Close the rear end of a 16 mm air cylinder, and give its piston a stop. x runs back from the plane where the piston must stop.

The bore is 16 mm up to x 6.6, then widens at 20° to 17 mm at x 8, where an 18 mm recess begins. A retaining ring for 18 mm bores sits with its front face at x 9.5. An air drilling enters the bore 2.5 mm in front of the stop plane and must stay open.

Air reaches 0.7 MPa, which is 141 N on the ring. Seal with an O-ring of 1.5 mm cord. For service the cap has to come out to the rear, with nothing to push on from inside. Oil mist; 500 a year.

The load is small and the part is round, so it is turned from 6061-T6 and anodised like any surface that meets oil mist and handling.

A spigot of 15.94 mm fills the bore from the stop plane back. Its groove is centred at x 3.5, well inside the straight part of the bore, with a 13.5 mm root that squeezes the cord by a sixth. This seal never slides, so it can be tighter than a piston's. A 0.5 mm chamfer leads the spigot in.

The 17.94 mm flange lies between the recess's step and the retaining ring. Air and piston both push it back against the ring, which fixes the stop plane. It is 1.45 mm thick and leaves 0.05 mm for the ring to snap in.

A blind M3 thread in the outer face, 4 mm deep, takes a screw to pull the cap out. More than 3 mm of metal remains in front of it, so it can't leak.

The model, in CadQuery:

```python
"""Rear cap. z is the brief's x, from the stop plane back; RECESS_X, RING_X and CAP_X count from a point 46.5 mm in front of that plane."""

from math import radians, tan
import cadquery as cq

M3 = (3, 0.5, 2.5)
DRILL_POINT = 140
TAP_LEAD, TAP_RUN_OUT = 2, 1.5  # pitches that a tap goes beyond the full thread of a blind hole, and the drill beyond the tap
MOUTH = 0.2
BORE_D = 16
GLAND_W = 2
STATIC_GLAND = 1.25
CAP_ROOT_D = BORE_D - 2 * STATIC_GLAND
RECESS_D, RECESS_X = 18, 54.5
RING_X = 56
CAP_X, CAP_PLAY, CAP_SEAL_AT, CAP_PULLER_DEPTH = 46.5, 0.06, 3.5, 4  # CAP_X is the plane where the piston must stop
CAP_LEAD = 0.5
CAP_L, CAP_FLANGE = RING_X - CAP_X, RING_X - RECESS_X - 0.05


def drill_tip(d, point=DRILL_POINT):
    return d / 2 / tan(radians(point / 2))


def tapped_depth(thread, depth):
    return depth + TAP_LEAD * thread[1]


def drilled_depth(thread, depth):
    return tapped_depth(thread, depth) + TAP_RUN_OUT * thread[1]


def turned(points):
    """A solid of revolution from (radius, length) corners."""
    return cq.Workplane("XZ").polyline(points).close().revolve(360, (0, 0, 0), (0, 1, 0))


def tapped_hole(thread, depth):
    """The room of a countersunk blind hole below z = 0: this depth of full thread, the tap's lead, and the drilled run-out."""
    r, core, lead, end = thread[0] / 2, thread[2] / 2, tapped_depth(thread, depth), drilled_depth(thread, depth)
    tip = drill_tip(thread[2])
    return turned([(0, 0), (r + MOUTH, 0), (r, -MOUTH), (r, -lead), (core, -lead), (core, -end), (0, -end - tip)])


r, flange, neck = (BORE_D - CAP_PLAY) / 2, (RECESS_D - CAP_PLAY) / 2, CAP_L - CAP_FLANGE
puller = tapped_hole(M3, CAP_PULLER_DEPTH)
cap = turned([
    (0, 0),
    (r - CAP_LEAD, 0),
    (r, CAP_LEAD),
    (r, CAP_SEAL_AT - GLAND_W / 2),
    (CAP_ROOT_D / 2, CAP_SEAL_AT - GLAND_W / 2),
    (CAP_ROOT_D / 2, CAP_SEAL_AT + GLAND_W / 2),
    (r, CAP_SEAL_AT + GLAND_W / 2),
    (r, neck),
    (flange, neck),
    (flange, CAP_L - MOUTH),
    (flange - MOUTH, CAP_L),
    (0, CAP_L),
])
# Thread to pull the cap out by
cap = cap.cut(puller.translate((0, 0, CAP_L)))

result = cap
```
